- A sleeve for either handle of one-hand crimping pliers; the same piece must fit both.
- Datum: inner corner of the mouth, x along the handle, y toward the palm, z = 0 in the middle.
- Handle: two steel plates with outer faces at z = ±5.1, reaching x = 84. Inner edge at y = 2 at x = 0 and 2.8 at x = 84; outer edge at y = 22.5 at x = 10, 13.2 at x = 60 and 12.2 at x = 84.
- Two barbs on the inner edge rise to about y = 0.9, near x = 26 and x = 34; the front one has a steep face toward the mouth.
- On one handle a 4.8 mm thick release lever comes out through the inner side, near the mouth.
- Hand: 300 N at x = 54, often oily. The hand must not slide forward onto the steel.
- No more than 22 mm thick.
- 100,000 a year.

Polypropylene resists oil and is springy enough to snap over the barbs. The grip is injection-moulded round a long core, with a side core for the openings in the inner side.

A 5.8 mm slot, wider at the mouth, runs to x = 71. It passes the lever with at least 0.3 mm on each side, and it lets the sleeve spread as the barbs ride in. A window from x = 26 to 35.5 then takes the barbs, and its front edge catches behind the steep face.

The core needs draft, which would leave the plates loose at the mouth. Four ribs without draft bite 0.1 mm into the fit and hold the plates' faces.

Outside, a slanted collar 20 mm thick keeps the hand off the steel. Behind it the sleeve swells for the palm, narrows, and flares again before a round end. Behind the collar, the walls over the middle of the plates' faces are 2.9 to 3.4 mm. Toward the palm they thin as the outside rounds off, to about 1.5 mm over the plates' outer edge next to the collar. The change is gradual, and no spot is thick enough for deep sinks.

The part in FreeCAD (millimetres):

```python
"""Grip."""

import FreeCAD as App
import Part
from FreeCAD import Vector

T = 2.5
GAP = 5.2  # between the frame plates, and between the handle plates
FACE = GAP / 2 + T
MID_Z = 10  # half the collar's thickness
COLLAR = [(-0.5, 0.48, 0.3, 33.8, 9.3), (0.3, 0.48, -0.3, 34.6, MID_Z), (5, 0.3, -0.3, 31, MID_Z), (6, 0.3, 0.3, 28.8, 8.6)]
SLEEVE = [(2, 0.4, 0, 30.5, 9.2), (14, 0.25, 0, 26.8, 9.1), (26, 0.1, 0, 24.2, 9), (39, 0, 0, 22.2, 8.8), (53, 0, 0, 19.2, 8.4),
          (66, 0, 0, 17, 8.2), (79, 0, 0, 16.4, 8.2), (90, 0, 0, 16.8, 8.3), (97, 0, 0, 17.8, 8.5), (101.5, 0, 0, 18.6, 8.6),
          (104.5, 0, 0.6, 18.2, 8.1), (106.7, 0, 2.5, 16.2, 6.5), (108, 0, 5.2, 13.4, 4), (108.5, 0, 7.8, 10.8, 1.4)]
COLLAR_FULL, SLEEVE_FULL = 0.9, 0.65  # how square the palm side is
SLOT_END, SLOT_W, LIP_X, LIP_R = 71, 5.8, 2.5, 9
WINDOW_X, WINDOW_END, WINDOW_W = 26, 35.5, 10.4
MOUTH_X, CORE_END, CORE_DRAFT = -22, 105, 0.009
TANG_SHOULDER, TANG_WAIST, TANG_END = (10, 22.5), (60, 13.2), (84, 12.2)  # the plates' outer edge in the grip
LIP_RELIEF, RAMP_X = 1.1, 10
RIB_Y, RIB_R, RIB_BITE = (5, 20), 1, 0.1  # crush ribs along the drafted room hold the plates' faces right up to the mouth


def tang_inner(x):
    return 2 + CORE_DRAFT * x


def core_height(x):
    return FACE + CORE_DRAFT * (TANG_END[0] - x)


PLATE_ROOM = [(x, tang_inner(x), y, core_height(x)) for x, y in ((MOUTH_X, 29.5), TANG_SHOULDER, TANG_WAIST, TANG_END, (CORE_END, 11.9))]
CROWN_ROOM = [(x, 6, y, core_height(x) - 2.3) for x, y in ((MOUTH_X, 33), (10, 23.3), (39, 19.3), (66, 14.7), (CORE_END, 14.2))]
BARB_ROOM = [(x, tang_inner(x) - LIP_RELIEF, 4, core_height(x) if x < WINDOW_X else GAP / 2) for x in (MOUTH_X, RAMP_X, WINDOW_X + 1)]


def mirrored(profile):
    return [(x, -y) for x, y in profile[::-1]]


def prism(points, direction):
    return Part.Face(Part.makePolygon(points + points[:1])).extrude(direction)


def bezier(poles):
    curve = Part.BezierCurve()
    curve.setPoles(poles)
    return curve.toBSpline()


def grip_section(x, slant, inner, outer, height, full):
    """Flat on the inner side, crowned, round toward the palm, with draft from the middle plane."""
    crown, draft = (inner + outer) / 2, 0.03 * height
    points = [(inner, 0), (inner + 0.55 * draft, 0.55 * height), (inner + draft, 0.95 * height), (inner + 3 * draft, height),
              (crown, height), (outer - (1 - full) * height, height), (outer - draft, full * height), (outer, 0)]
    edges = []
    for side in (1, -1):
        half = [Vector(x - slant * y, y, side * z) for y, z in points]
        # one smooth edge over the crown, so that the loft has no seam there
        arch = bezier(half[1:5])
        arch.join(bezier(half[4:]))
        edges += [Part.makeLine(half[0], half[1]), arch.toShape()][::side]
    return Part.Wire(edges)


def grip_body():
    sleeve = Part.makeLoft([grip_section(*row, SLEEVE_FULL) for row in SLEEVE], True, False, False, 8)
    collar = Part.makeLoft([grip_section(*row, COLLAR_FULL) for row in COLLAR], True, True)
    return sleeve.fuse(collar)


def grip_room(rows):
    """The room between the inner and outer edges, as high as the rows say."""
    inner_edge = [Vector(x, inner, -MID_Z) for x, inner, outer, height in rows]
    outer_edge = [Vector(x, outer, -MID_Z) for x, inner, outer, height in rows]
    side = [(x, height) for x, inner, outer, height in rows]
    plan = prism(inner_edge + outer_edge[::-1], Vector(0, 0, 2 * MID_Z))
    elevation = prism([Vector(x, 0, z) for x, z in mirrored(side) + side], Vector(0, 40, 0))
    return plan.common(elevation).removeSplitter()


def grip_core():
    plates, crown, barbs = (grip_room(rows) for rows in (PLATE_ROOM, CROWN_ROOM, BARB_ROOM))
    ribs = [
        Part.makeCylinder(RIB_R, CORE_END - MOUTH_X, Vector(MOUTH_X, y, FACE - RIB_BITE + RIB_R), Vector(1, 0, 0))
        for y in RIB_Y
    ]
    ribs += [rib.mirror(Vector(0, 0, 0), Vector(0, 0, 1)) for rib in ribs]
    return plates.multiFuse([crown, barbs]).removeSplitter().cut(ribs)


def grip_slot(reach=1):
    """The slot for the release lever, its lips rounded at the mouth, and the window for the barbs, from reach outside the inner side."""
    lip = [(MOUTH_X, WINDOW_W / 2), (LIP_X, WINDOW_W / 2), (LIP_X + 3, SLOT_W / 2), (SLOT_END, SLOT_W / 2)]
    slot = prism([Vector(x, -reach, z) for x, z in mirrored(lip) + lip], Vector(0, reach + 4, 0))
    lip_edges = [e for e in slot.Edges if all(LIP_X + 2 < v.X < LIP_X + 4 for v in e.Vertexes)]
    slot = slot.makeFillet(LIP_R, lip_edges)
    window = Part.makeBox(WINDOW_END - WINDOW_X, reach + 4, WINDOW_W, Vector(WINDOW_X, -reach, -WINDOW_W / 2))
    return slot.fuse(window)


result = grip_body().cut(grip_core()).cut(grip_slot())
Part.show(result)
```
